Design the clear pane in front of a camera at each end of a robot that is dropped from 3 m.

- Datum: the lens axis, on the hull's flat nylon end face.
- The pane's outer face lies flush with that end face, because a rubbery bumper lies against it. The bumper leaves an opening of 54 x 25 mm with 3 mm corners, centred on the lens.
- The lens is up to 16 mm across, in a 17 mm bore, and its front stands 2.3 mm behind the end face.
- Two screw wells, 6.2 mm across, open forward at 16 mm to the left and right. The pane must keep water out of them too.
- Bumper sockets of 11.4 mm lie at (±38, ±19.5) mm and must keep a sound wall.
- Water to 1 m depth, grit and stones.
- 200 a year.

One pane covers lens and screw wells together, so a single bond line seals all three. Polycarbonate is the choice because the pane must take a stone or a 3 m drop; glass and acrylic are more brittle.

The lens leaves 2.3 mm, so the sheet is 2 mm and clears it by 0.3 mm. Water at 1 m presses on it with only 10 kPa x 58 x 28 mm = 16 N.

At 58 x 28 mm, the pane reaches 2 mm past the bumper's opening at each side and 1.5 mm above and below. The bumper therefore hides and guards its edge, including any browning from the laser. The 4 mm corners keep it about 6 mm away from the bumper's sockets. It has no holes, which would start cracks.

The model, in build123d:

```python
"""End window. The origin is on the lens axis at the pane's inner face, 2 mm behind the hull's end face; +Z points outward."""

from build123d import *

THREADS = {3: (0.5, 2.5, 3.4), 4: (0.7, 3.3, 4.5), 5: (0.8, 4.2, 5.5), 6: (1, 5, 6.6)}
M3_CLEAR = THREADS[3][2]
PANE_T = 2
END_PANE = (58, 28, 4)
ADD = Mode.ADD
CUT = Mode.SUBTRACT


def rect(w, h, r=0, x=0, y=0, grow=0):
    """Corners of a rectangle about (x, y), each with its radius."""
    return [(x + a * (w / 2 + grow), y + b * (h / 2 + grow), max(r + grow, 0) if r else 0) for a, b in ((-1, -1), (1, -1), (1, 1), (-1, 1))]


def figure(corners, plane=Plane.XY):
    """A sketch through corners (u, v) or (u, v, radius)."""
    with BuildSketch(plane) as sketch:
        Polygon(*[corner[:2] for corner in corners], align=None)
        for u, v, *radius in corners:
            if any(radius):
                fillet(sketch.vertices().sort_by_distance((u, v, 0))[0], radius[0])
    return sketch.sketch


def prism(corners, start, end, plane=Plane.XY, mode=ADD):
    extrude(figure(corners, plane.offset(start)), amount=end - start, dir=plane.z_dir, mode=mode)


def bosses(spots, d, start, end, plane=Plane.XY, mode=ADD):
    with BuildSketch(plane.offset(start)) as sketch:
        with Locations(*spots):
            Circle(d / 2)
    extrude(sketch.sketch, amount=end - start, dir=plane.z_dir, mode=mode)


def holes(spots, d, start, end, plane=Plane.XY):
    bosses(spots, d, start, end, plane, CUT)


corners = rect(*END_PANE)
thickness = PANE_T
spots = ()
d = M3_CLEAR
windows = ()

with BuildPart() as part:
    prism(corners, 0, thickness)
    if spots:
        holes(spots, d, 0, thickness)
    for window in windows:
        prism(window, 0, thickness, mode=CUT)

result = part.part
```
